Design the lid over the electrics bay of a palletizing robot. The bay holds a circuit board, a battery and the robot's 400 V motor wires, and a fitter opens it to change the battery.

- The opening in the cast iron base is 204 x 232 mm, with a flat sealing land round it, 252 x 280 mm outside. All positions are from its centre.
- The land has M6 threads, 11 mm deep, at (±112, ±126), (±114, 0) and (0, ±128).
- A rubber gasket 1.5 mm thick lies on the land and must be squeezed to about 1.2 mm all round.
- Other features of the base begin 135 mm away lengthwise and 145 mm sideways.
- Abrasive dust settles on it for ten years.
- 120 a year.

What matters is even pressure on the gasket between the screws, which stand up to 126 mm apart. I take 3 mm mild steel sheet: it is 3.4 times as stiff as 2 mm, and the lid stays one flat piece with no folded rim. On a gasket of solid rubber that is still not enough: a squeeze of 0.3 mm takes at least 0.6 MPa, and far more where so thin a sheet can't bulge. That is 14 N or more on each mm along the 24 mm wide land, and the lid's rim, taken as a strip 40 mm wide and held level at two screws, would bow by 0.5 mm or more. So I ask the gasket's designer for soft closed-cell rubber, 1.5 mm thick. It takes about 0.06 MPa, or 1.4 N on each mm, and leaves a bow of 0.05 mm: the gasket is 1.2 mm thick at the screws and 1.25 mm midway between them. I also ask for a steel ring round each screw, 1.2 mm thick and 12 mm across with a 6.6 mm hole, which keeps the screw from crushing the rubber. The rings are glued into the gasket, so that none drops into the bay when the lid comes off.

The outline follows the land, 252 x 280 mm with R16 corners, so the gasket is covered to its edge and no lip collects dust. Eight 6.6 mm holes match the threads, with enough play to start every screw by hand.

A laser cuts outline and holes in one go, which suits 120 a year. The sheet is tumbled to take off the burrs that would cut the rubber or a fitter's hand, then painted against rust. Paint and rubber can leave the lid without an earth over the 400 V wires, so two of the screws have a toothed washer under their heads, which bites through the paint and joins the lid to the earthed base. The threads of these two stay free of paint and locking compound, which could break that path. The model below holds the lid alone.

CAD program (FreeCAD, mm):

```python
"""Hatch. The centre of the opening is at x = -448, y = 0; z = 0 is the lid's underside, which lies on the gasket."""

import FreeCAD as App
import Part
from FreeCAD import Vector


def corners(x, y, about=(0, 0)):
    return [(about[0] + i * x, about[1] + j * y) for i, j in ((1, 1), (-1, 1), (-1, -1), (1, -1))]


SIDES = (1, -1)
CLEAR = {3: 3.4, 4: 4.5, 5: 5.5, 6: 6.6, 8: 9, 10: 11, 12: 13.5, 16: 17.5, 24: 26}
LID_T = 3
HATCH_AT = (-448, 0)
HATCH_SIZE = (252, 280, 16)
HATCH_SCREWS = corners(112, 126, HATCH_AT) + [(HATCH_AT[0] + s * x, s * y) for x, y in ((114, 0), (0, 128)) for s in SIDES]

length, width, r = HATCH_SIZE
lid = Part.makeBox(length, width, LID_T, Vector(HATCH_AT[0] - length / 2, HATCH_AT[1] - width / 2, 0))
lid = lid.makeFillet(r, [e for e in lid.Edges if abs(e.CenterOfMass.z - LID_T / 2) < 1e-6])

# toothed washers under two of the screws' heads earth the lid
holes = [Part.makeCylinder(CLEAR[6] / 2, LID_T + 2, Vector(x, y, -1)) for x, y in HATCH_SCREWS]

result = lid.cut(holes)
Part.show(result)
```
